This shaft is the kingpin of a model car's front wheel. From its lower end upward it passes through four pieces, each in its own 8 mm: the wheel's knuckle, a bearing beam, a steering gear and a second bearing beam. Knuckle and gear have cross-shaped holes, in use 4.68 mm across with 1.84 mm slots, and must turn with the shaft; the beams have round 4.9 mm holes in which it turns 40 degrees each way, dry. With the wheel blocked, the gear puts 0.25 N m through it into the knuckle. This also happens at each start, when the car steers until a tyre meets the frame, on one side and then the other, to find straight ahead. The wheel carries 2 N, 26 mm to the side. Pupils push the pieces on by hand. The same shaft also carries a gear elsewhere in the steering, so 100,000 are needed a year.

One section has to drive in a cross hole and turn in a round one. A cross with rounded tips does both: its arms carry the torque, and its four tips run in the beams. At 4.7 mm across it has 0.2 mm of play in the 4.9 mm holes and is 0.02 mm tight in the 4.68 mm ones.

Acetal suits it, since it slides dry on plastic and is tough. With arms of 1.84 mm the torsion constant is about 16 mm⁴, so 0.25 N m makes 250 x 1.84 / 16 = 29 MPa. That is high, as acetal yields in shear at about 37 MPa, and it comes back at each start. The sharp corners between the arms raise it further, which this sum leaves out. So the first moulded shafts must be twisted to 0.25 N m as often as a car is started in its life, before the series is made. If they crack, the corners need a radius of 0.3 mm, and the edges of the cross holes must be rounded to clear it. The wheel's 52 N mm of bending adds about 7 MPa.

Four places of 8 mm make 32 mm. The shaft is 31.8 mm long, so neither end stands proud. Both ends have a 0.5 mm chamfer to find the holes. Injection moulding gives the section and the chamfers in one shot.

CAD program (FreeCAD, mm):

```python
"""Axle 4."""

import FreeCAD as App
import Part
from FreeCAD import Vector

PITCH = 8.0
BEAM_T = 7.8
AXLE_D, AXLE_ARM, AXLE_LEAD = 4.7, 1.84, 0.5
END_PLAY = (PITCH - BEAM_T) / 2


def cross(across, arm, start, end):
    """Two crossed bars along z, a little longer than the axle is wide."""
    a, b = across + 1, arm
    bar_x = Part.makeBox(a, b, end - start, Vector(-a / 2, -b / 2, start))
    bar_y = Part.makeBox(b, a, end - start, Vector(-b / 2, -a / 2, start))
    return bar_x.fuse(bar_y).removeSplitter()


def axle_bar(start, end):
    """A length of cross axle along z, with a lead-in at its ends."""
    rod = Part.makeCylinder(AXLE_D / 2, end - start, Vector(0, 0, start))
    rims = [e for e in rod.Edges if isinstance(e.Curve, Part.Circle)]
    rod = rod.makeChamfer(AXLE_LEAD, rims)
    # Turn the rod's seam into the gap between two arms
    rod = rod.rotated(Vector(0, 0, 0), Vector(0, 0, 1), 45)
    return cross(AXLE_D, AXLE_ARM, start, end).common(rod).removeSplitter()


pitches = 4

result = axle_bar(END_PLAY, pitches * PITCH - END_PLAY)
Part.show(result)
```
